In a toggle clamp this part pushes the arm down and also stops the toggle just past centre. Take the foot pivot as datum; the top pivot is 24.5 mm above it. At the foot, a 6 mm pin fixed in this part runs through a 6.4 mm long bush in the arm. At the top, an 8.88 mm bush turns in it between lever plates 12.2 mm apart, with a 6.4 mm thick rod end in the middle that reaches 7.5 mm ahead of the pivot. When locked, a flat on the arm's back lies square to the pivot line, 7.3 mm up and from 9.2 to 15.2 mm ahead; this part must land on it. When open, a fixed eye in its own planes comes within 7.7 mm behind the line, 10 mm up. Compression is 5.93 kN. Make 10,000 a year.

Two plates joined by a bridge straddle both the arm and the rod end, and the edge of the bridge makes the stop for nothing. I stamp it from 2.5 mm S355 in a cold-forming grade and fold it to a U with a 6.8 mm gap, 0.2 mm a side over bush and rod end.

The bridge's lower edge sits 7.3 mm above the foot. Its thickness lies from 11 to 13.5 mm ahead, wholly on the arm's flat and clear of the rod end.

At the foot the pin bears on 6 × 5 mm: 5,930 / 30 = 198 MPa, so the piece is carbonitrided after reaming. The eyes have a 7 mm radius. Left straight, the rear edge would pass the fixed eye by only 0.7 mm, so I waist it to about 4.4 mm from the line.

The part in build123d (millimetres):

```python
"""Link. Two plates astride the arm; the bridge that joins them is the toggle's stop.

The foot pivot is the origin; x runs up to the top pivot, z ahead.
LEVER_PIVOT and the arm's sizes are places in the clamp instead: x from its mounting face, z along the arm.
"""

import math
from build123d import *

THIN = 2.5  # sheet
THIN_BEND = 2  # inside radius
LEVER_PIVOT = (17, 38.4)
LEVER_L = 51.5  # lever pivot to rod pin
LINK_L = 24.5
LOCK_LEAN = 7  # the lever's lean when locked
PAST_CENTRE = 3  # angle between link and lever when locked; play and stretch take 1 of it under the rated load
BUSH_HOLE, PIN_HOLE = 9, 6  # both reamed H7
BASE_GAP = 6.8  # between the link's plates
ARM_UNDER = 36
ARM_H = 16
ARM_TOP = ARM_UNDER + ARM_H
STOP_FRONT, STOP_L = 48.5, 6  # the land on the arm's back that the link's bridge meets
LINK_EYE_R = 7
LINK_WAIST = 4  # clears the fixed eye as the clamp opens
BRIDGE_OUT = 13.5  # from the line of the holes
BRIDGE_TOP = 20.5


def sin(angle):
    return math.sin(math.radians(angle))


def cos(angle):
    return math.cos(math.radians(angle))


def tan(angle):
    return math.tan(math.radians(angle))


def polar(start, length, angle):
    return start[0] + length * cos(angle), start[1] + length * sin(angle)


def heading(a, b):
    return math.degrees(math.atan2(b[1] - a[1], b[0] - a[0]))


LINK_LOCK_LEAN = LOCK_LEAN - PAST_CENTRE
LOCKED_PIN = polar(LEVER_PIVOT, LEVER_L, -LOCK_LEAN)
LOCKED_FOOT = polar(LOCKED_PIN, -LINK_L, -LINK_LOCK_LEAN)
STOP_REAR = polar((ARM_TOP, STOP_FRONT), STOP_L, -90 - LINK_LOCK_LEAN)
BRIDGE_FOOT = math.dist(LOCKED_FOOT, STOP_REAR) * cos(heading(LOCKED_FOOT, STOP_REAR) + LINK_LOCK_LEAN)  # the locked stop: it lands flat on the arm's back


def outline(corners, plane=Plane.XZ):
    """A sketch through corners (u, v), or (u, v, radius) where they are rounded."""
    runs = []
    for before, corner, after in zip(corners[-1:] + corners[:-1], corners, corners[1:] + corners[:1]):
        radius = corner[2] if len(corner) > 2 else 0
        way = heading(before, corner)
        turn = (heading(corner, after) - way + 180) % 360 - 180
        reach = radius * tan(abs(turn) / 2)
        runs.append((polar(corner, -reach, way), polar(corner, reach, way + turn), -math.copysign(radius, turn)))
    with BuildSketch(plane) as sketch:
        with BuildLine():
            for (start, end, radius), following in zip(runs, runs[1:] + runs[:1]):
                if radius:
                    RadiusArc(start, end, radius)
                if math.dist(end, following[0]) > 1e-6:
                    Line(end, following[0])
        make_face()
    return sketch.sketch


def eye(centre, radius, start, end):
    """Corners whose roundings join to one arc about centre, between two directions."""
    count = math.ceil(abs(end - start) / 100)
    step = (end - start) / count
    return [(*polar(centre, radius / cos(step / 2), start + (k + 0.5) * step), radius) for k in range(count)]


def touching(point, centre, radius, side):
    """The direction from centre to where a line from point touches the circle."""
    return heading(centre, point) + side * math.degrees(math.acos(radius / math.dist(point[:2], centre)))


def bent(path, thickness):
    """The section of a sheet whose middle follows path; each bend is (u, v, inside radius)."""
    ways = [heading(a, b) for a, b in zip(path, path[1:])]
    sides = {1: [], -1: []}
    for point, way, onward in zip(path, ways[:1] + ways, ways + ways[-1:]):
        turn = (onward - way + 180) % 360 - 180
        for side, corners in sides.items():
            radius = point[2] + thickness * (side * turn < 0) if len(point) > 2 else 0
            corners.append((*polar(point, side * thickness / 2 / cos(turn / 2), way + turn / 2 + 90), radius))
    return sides[1] + sides[-1][::-1]


WALL_Y = (BASE_GAP + THIN) / 2
WAIST = (LINK_L / 2, -LINK_WAIST, 12)
WAIST_TOUCH = touching(WAIST, (0, 0), LINK_EYE_R, -1)
LINK_SIDE = [(BRIDGE_FOOT, BRIDGE_OUT), (BRIDGE_FOOT, LINK_EYE_R, 1.3), *eye((0, 0), LINK_EYE_R, 90, WAIST_TOUCH + 360), WAIST,
             *eye((LINK_L, 0), LINK_EYE_R, -180 - WAIST_TOUCH, 90), (BRIDGE_TOP, LINK_EYE_R, 1.3), (BRIDGE_TOP, BRIDGE_OUT)]
LINK_PATH = [(-WALL_Y, -2 * LINK_EYE_R), (-WALL_Y, BRIDGE_OUT - THIN / 2, THIN_BEND), (WALL_Y, BRIDGE_OUT - THIN / 2, THIN_BEND), (WALL_Y, -2 * LINK_EYE_R)]

with BuildPart() as link:
    extrude(outline(bent(LINK_PATH, THIN), Plane.YZ), 2 * LINK_L, both=True)
    extrude(outline(LINK_SIDE), BRIDGE_OUT, both=True, mode=Mode.INTERSECT)
    with Locations(Plane.XZ):
        with Locations((0, 0)):
            Hole(PIN_HOLE / 2)
        with Locations((LINK_L, 0)):
            Hole(BUSH_HOLE / 2)

result = link.part
```
